The head of a small camera swings on a fixed hollow shaft that sticks out of its arm. Distances y run along the tilt axis from the pan axis out to the arm; angles from the rear upward.
- Arm: a 14.5 mm hole from y 49 to 55, and an outer seat at y 55 with M3 threads on radius 10.2 at 90, 210 and 330°. A 2.5 mm dowel stands out at 30°. The shaft is put in from outside.
- Head bearings: two 6801 (12 x 21 x 5), from y 28 and y 39.5. Their inner rings must slide under a spring, which a standard 12 mm circlip backs at y 24.3.
- Fixed pulley: a 12 mm bore from y 11.2 to the circlip. Two M3 set screws at y 14.2, at 0 and 90°, must fix its angle and hold 0.21 N m. It has to come off again.
- Cables: a plug 7.5 mm across; bushes for a 9 mm hole at both ends.
- Head: 0.33 kg, centred near y 0.
- 3,000 needed yearly.

All the seats lie on one axis, so the shaft is turned from bar, 47 mm long, and then drilled and milled. The 9 mm bore leaves thin walls, but the load is light. The head's 3.2 N, 44.5 mm from the bearing shoulder, bends the 12 mm section with about 1.2 MPa. Free-cutting steel will do.

The flange, 27 mm across and 2.5 mm thick, bears on the arm's outer seat. A 14.48 mm pilot fills the hole, and its end at y 44.5 is the shoulder for the outer bearing. The bearing seat is 11.985 mm, so the rings slide under their spring.

Two flats at 90° meet the set screws. They fix the pulley's angle, and the screws can't slip round as on a plain shaft. Each is sunk 0.39 mm, so marks left by a screw stay below the surface and the pulley still slides off. Under the flats 1.1 mm of steel remains over the bore.

The part in CadQuery (millimetres):

```python
"""Tilt shaft."""

import math
import cadquery as cq

M3_CLEAR = 3.4
EASY = 0.03
CABLE_BORE = 9
BEARING_W = 5
RING_T = 1
GROOVE_W = 1.1
SEAT_PLAY = 0.015  # comes off the bearings' seat (g7), so that the inner rings slide under their wave spring
FRAME_BOSS_Y = 55
TILT_BEARING = (12, 14.9, 21)  # 6801: bore, inner ring's shoulder, outside
TILT_BEARING_Y = (28, 39.5)
TILT_CLIP_GROOVE_D = 11.5
TILT_WAVE_H = 2.2
TILT_SHIM_T = 0.5
SHAFT_END, SHAFT_BORE, SHAFT_PILOT_D, SHAFT_LEAD = 10.5, CABLE_BORE, 14.5, 0.5
SHAFT_FLAT, FLAT_W = 5.6, 4  # two sunk flats for the pulley's set screws: their height above the axis, and their width along it
SET_SCREWS = (0, 90)
SET_SCREW_Y = 14.2
SHAFT_FLANGE_D, SHAFT_FLANGE_T, SHAFT_BOLT_R, SHAFT_SCREWS = 27, 2.5, 10.2, (90, 210, 330)
TILT_DOWEL_D = 2.5
TILT_DOWEL_ANGLE = 30
TILT_CLIP_Y = TILT_BEARING_Y[0] - TILT_WAVE_H - TILT_SHIM_T - RING_T


def polar(r, degrees):
    return r * math.cos(math.radians(degrees)), r * math.sin(math.radians(degrees))


TILT_DOWEL_AT = polar(SHAFT_BOLT_R, TILT_DOWEL_ANGLE)
SHAFT_HOLES = [polar(SHAFT_BOLT_R, a) for a in SHAFT_SCREWS]


def shaft_profile():
    """The tilt shaft's outside from its end in the head, as (radius, y)."""
    r, pilot, flange = (TILT_BEARING[0] - SEAT_PLAY) / 2, SHAFT_PILOT_D / 2 - 0.01, SHAFT_FLANGE_D / 2
    shoulder, groove, top = TILT_BEARING_Y[1] + BEARING_W, TILT_CLIP_Y, FRAME_BOSS_Y + SHAFT_FLANGE_T
    return [(r - SHAFT_LEAD, SHAFT_END), (r, SHAFT_END + SHAFT_LEAD), (r, groove), (TILT_CLIP_GROOVE_D / 2, groove), (TILT_CLIP_GROOVE_D / 2, groove + GROOVE_W), (r, groove + GROOVE_W), (r, shoulder),
            (pilot - 0.3, shoulder), (pilot, shoulder + 0.3), (pilot, FRAME_BOSS_Y), (flange - 0.3, FRAME_BOSS_Y), (flange, FRAME_BOSS_Y + 0.3), (flange, top - 0.3), (flange - 0.3, top)]


bore, top = SHAFT_BORE / 2, FRAME_BOSS_Y + SHAFT_FLANGE_T
shaft = (
    cq.Workplane("ZY")
    .polyline([*shaft_profile(), (bore + 0.5, top), (bore, top - 0.5), (bore, SHAFT_END + 0.3), (bore + 0.3, SHAFT_END)])
    .close()
    .revolve(360, (0, 0), (0, 1))
)

flat = cq.Workplane("YZ", origin=(SHAFT_FLAT, SET_SCREW_Y, 0)).rect(FLAT_W, TILT_BEARING[0]).extrude(1)
for angle in SET_SCREWS:
    shaft = shaft.cut(flat.rotate((0, 0, 0), (0, 1, 0), -angle))

flange_holes = (
    cq.Workplane("XZ", origin=(0, top, 0))
    .pushPoints(SHAFT_HOLES)
    .circle(M3_CLEAR / 2)
    .extrude(SHAFT_FLANGE_T)
)
dowel_hole = (
    cq.Workplane("XZ", origin=(0, top, 0))
    .center(*TILT_DOWEL_AT)
    .circle((TILT_DOWEL_D + EASY) / 2)
    .extrude(SHAFT_FLANGE_T)
)

result = shaft.cut(flange_holes).cut(dowel_hole)
```
